The operator lifts the hood of a placing machine by a bar across its front, with either hand and from any place. The hood's face is 2 mm sheet, 900 mm wide. From its lower edge as datum, a screen opening begins 80 mm up, and its frame must stay free. Below the edge there is room for fingers. M4 screws come from inside the hood, 24 mm above the edge, at 135 and 405 mm either side of the middle; no fixing may show in front. Friction in the gas springs asks for about 35 N at the bar; allow 100 N for a hasty pull. No edge may be sharp. The bar is painted. Make 600 a year.

One section along 900 mm, 600 times a year, is work for an extrusion: the grip's shape costs a die once, and each bar is then a saw cut. I use 6063, which extrudes well and takes paint.

The section is 63 mm high and 23 mm deep. Its lower 16 mm are solid; above that it is hollow, with 4 mm of wall at the back and about 3 mm in front. Its back lies flat on the hood and stiffens the thin lower edge. It hangs 12 mm below that edge, so fingers find it from underneath, and ends 29 mm short of the screen. The front corners are rounded by 2 to 8 mm. The lower back corner hangs free where fingertips curl round it, and left square it would be a sharp edge: the die rounds it by 1 mm.

The 4 mm back wall takes the M4 threads directly. The screws reach 6 mm past the sheet and end in the hollow, so nothing shows in front. The sawn ends are brushed. At both ends the lower 11 mm are notched away over 58 mm. Hands reach the notches too, and cutting leaves their edges sharp; they are broken by 0.3 mm, like those of the sawn ends, before the bar is painted.

The part in CadQuery (millimetres):

```python
"""Handle bar. z runs along it from its middle, x out from the hood's face, and y up from the bar's own lower edge, 12 below the hood's."""

import cadquery as cq

EDGE_BREAK = 0.3  # on the edges of the sawn ends and of the notches
HOOD_X = 450
HANDLE_SECTION = [(0, 0, 1), (13, 0, 2), (23, 16, 4), (23, 29, 8), (9, 63, 3), (0, 63)]  # out from the hood's face, up from the bar's lower edge
HANDLE_WALL, HANDLE_NOTCH_X, HANDLE_NOTCH = 4, 392, 11
HANDLE_VOID = [(HANDLE_WALL, 16, 1), (20, 16, 1), (20, 28, 5), (7.5, 59, 1), (HANDLE_WALL, 59, 1)]
SCREW_D, SCREW_Y, SCREW_PITCH = 4, 36, 270


def along_z(corners, length):
    """An outline with corners (x, y) or (x, y, radius), extruded evenly about z = 0."""
    body = (
        cq.Workplane("XY", origin=(0, 0, -length / 2))
        .polyline([corner[:2] for corner in corners])
        .close()
        .extrude(length)
    )
    for x, y, *radius in corners:
        if radius:
            body = body.edges(cq.selectors.NearestToPointSelector((x, y, 0))).fillet(radius[0])
    return body


def block(y, length):
    """A box across the whole section between two heights."""
    return cq.Workplane("XY", origin=(-1, y[0], 0)).box(31, y[1] - y[0], length, centered=(False, False, True))


def make_handle_bar():
    # what hangs between the notches; its top lies within the solid part of the bar
    lip = (
        along_z(HANDLE_SECTION, 2 * HANDLE_NOTCH_X)
        .cut(block((HANDLE_NOTCH + 2, 70), 2 * HOOD_X))
        .faces("|Z")
        .edges()
        .chamfer(EDGE_BREAK)
    )
    bar = (
        along_z(HANDLE_SECTION, 2 * HOOD_X)
        .cut(along_z(HANDLE_VOID, 2 * HOOD_X))
        .cut(block((-1, HANDLE_NOTCH), 2 * HOOD_X))
        .edges()
        .filter(lambda edge: abs(edge.Center().z) > 1 or edge.Center().y < HANDLE_NOTCH + 1)
        .chamfer(EDGE_BREAK)
    )
    threads = (
        cq.Workplane("YZ", origin=(0, SCREW_Y, 0))
        .rarray(1, SCREW_PITCH, 1, 4)
        .circle(SCREW_D / 2)
        .extrude(HANDLE_WALL)
    )
    return bar.union(lip).cut(threads)


result = make_handle_bar()
```
